Twenty a year are needed of the bracket that carries a suction hood's arm ahead of a small wheeled robot, under water.

Datum: the deck's underside over the drive axle; x forward, depths downward.
- Deck: 1.5 mm sheet that ends at x = 38, with 4.5 mm holes on the centreline at x = 1 and 31. They are reached from above.
- Arm: 30 mm thick, pivots at x = 90, depth 46.5, and swings 15° each way. Its 7.8 mm pin holds 35.3 mm between head and clip.
- Two stop posts, 31 mm long with M4 threads in their ends, lie across at x = 74, depths 34 and 59.
- Drive tube: 54 mm across, axis at x = 0, depth 58.
- The hood moves below, so stay within 70 mm of the deck, and within 64 mm ahead of x = 83.
- Load: 70 N fore and aft at the pivot, when the hood meets a wall.

The arm needs support on both sides, and the stop posts set those sides 31 mm apart. A channel folded from one sheet does this. Two walls of 2 mm make 35 mm over all, which the pin's 35.3 mm grip takes with 0.3 mm to spare. I use 316 for the chlorinated water, laser-cut, folded and painted black.

The web is only 44 mm long and lies under the deck. From there the legs reach forward and down to the pivot. Their lower edge is cut on a slant and passes about 10 mm clear of the drive tube. They end 68 mm below the deck.

The pivot holes are 8 mm, and the posts get 4.5 mm holes in both legs. 70 N at 46.5 mm depth is 3.3 N m, or about 110 N on screws 30 mm apart, which M4 carries easily. The web's 5.4 mm holes take clinch nuts, of the hardened kind that stainless sheet needs, so that nobody has to hold a nut between the legs.

The part in build123d (millimetres):

```python
"""Arm bracket.

The origin is the brief's datum, but forward is -x here and z points up. DECK_Z and ARM_Z are heights over the floor.
"""

from build123d import *

CLEAR = {2: 2.4, 3: 3.4, 4: 4.5, 5: 5.5, 6: 6.6}  # ISO 273
CLINCH_HOLE = {3: 4.2, 4: 5.4}
SIDES = (-1, 1)
DECK_Z = 122
SKID_SHEET = 1.5
UNDER_DECK = DECK_Z - SKID_SHEET
CHASSIS_FRONT = -38
PIVOT_D, FORK_GAP, FORK_SHEET = 8, 31, 2
ARM_X = -90
ARM_Z = 74
STOP_X = 16
STOP_Z = 12.5
BRACKET_WEB, BRACKET_SCREWS = (CHASSIS_FRONT, 6), (-31, -1)
BRACKET_LEG = [(BRACKET_WEB[0], 0), (BRACKET_WEB[1], 0), (BRACKET_WEB[1], 14, 4), (-24, 22, 15), (-64, 64, 8), (-73, 64, 8), (-97, 52.5, 11), (-108, 42.5, 11), (-82, 20, 8), (BRACKET_WEB[0], 9, 5)]


def outline(points, plane=Plane.XY):
    """A flat outline with its corner radii."""
    with BuildSketch(plane) as flat:
        Polygon(*[p[:2] for p in points], align=None)
        for x, y, radius in (p for p in points if len(p) > 2):
            fillet(flat.vertices().sort_by_distance((x, y, 0))[0], radius)
    return flat.sketch


def rod(d, low, high, at=(0, 0), mode=Mode.ADD):
    with Locations((*at, low)):
        Cylinder(d / 2, high - low, align=(Align.CENTER, Align.CENTER, Align.MIN), mode=mode)


def panel(plane, points, thickness):
    """A flat stretch of sheet that lies on plane."""
    extrude(outline(points, plane), thickness, dir=plane.z_dir)


def oblong(xs, ys):
    return [(xs[0], ys[0]), (xs[1], ys[0]), (xs[1], ys[1]), (xs[0], ys[1])]


def pierce(plane, spots, d, thickness):
    for spot in spots:
        with Locations(plane):
            rod(d, -0.1, thickness + 0.1, spot, Mode.SUBTRACT)


def fold(plane, reach, span, angle, radius, thickness):
    """Bends the sheet on plane at y = reach, up if angle is positive. Gives the plane of the next panel."""
    way = plane.x_dir if angle > 0 else -plane.x_dir
    centre = plane.from_local_coords((0, reach, thickness + radius if angle > 0 else -radius))
    edge = plane.from_local_coords((0, reach, 0))
    revolve(outline(oblong(span, (0, thickness)), Plane(edge, plane.x_dir, -plane.y_dir)), Axis(centre, way), abs(angle))
    turn = Axis((0, 0, 0), way)
    return Plane(centre + (edge - centre).rotate(turn, abs(angle)), plane.x_dir, plane.z_dir.rotate(turn, abs(angle)))


def fork(web, leg, leg_holes, web_holes, web_hole):
    """A channel under z = 0 whose two legs carry a pivot pin. leg_holes: x, z, diameter."""
    t, top = FORK_SHEET, Plane.XY.offset(-FORK_SHEET)
    with BuildPart() as channel:
        panel(top, oblong(web, (0, FORK_GAP / 2 - t)), t)
        side = fold(top, FORK_GAP / 2 - t, web, -90, t, t)
        panel(side, leg, t)
        for x, z, d in leg_holes:
            pierce(side, [(x, -z - 2 * t)], d, t)
        mirror(about=Plane.XZ)
        pierce(top, [(x, 0) for x in web_holes], web_hole, t)
    return channel.part


z = ARM_Z - UNDER_DECK

result = fork(BRACKET_WEB, BRACKET_LEG, [(ARM_X, z, PIVOT_D)] + [(ARM_X + STOP_X, z + s * STOP_Z, CLEAR[4]) for s in SIDES], BRACKET_SCREWS, CLINCH_HOLE[4])
```
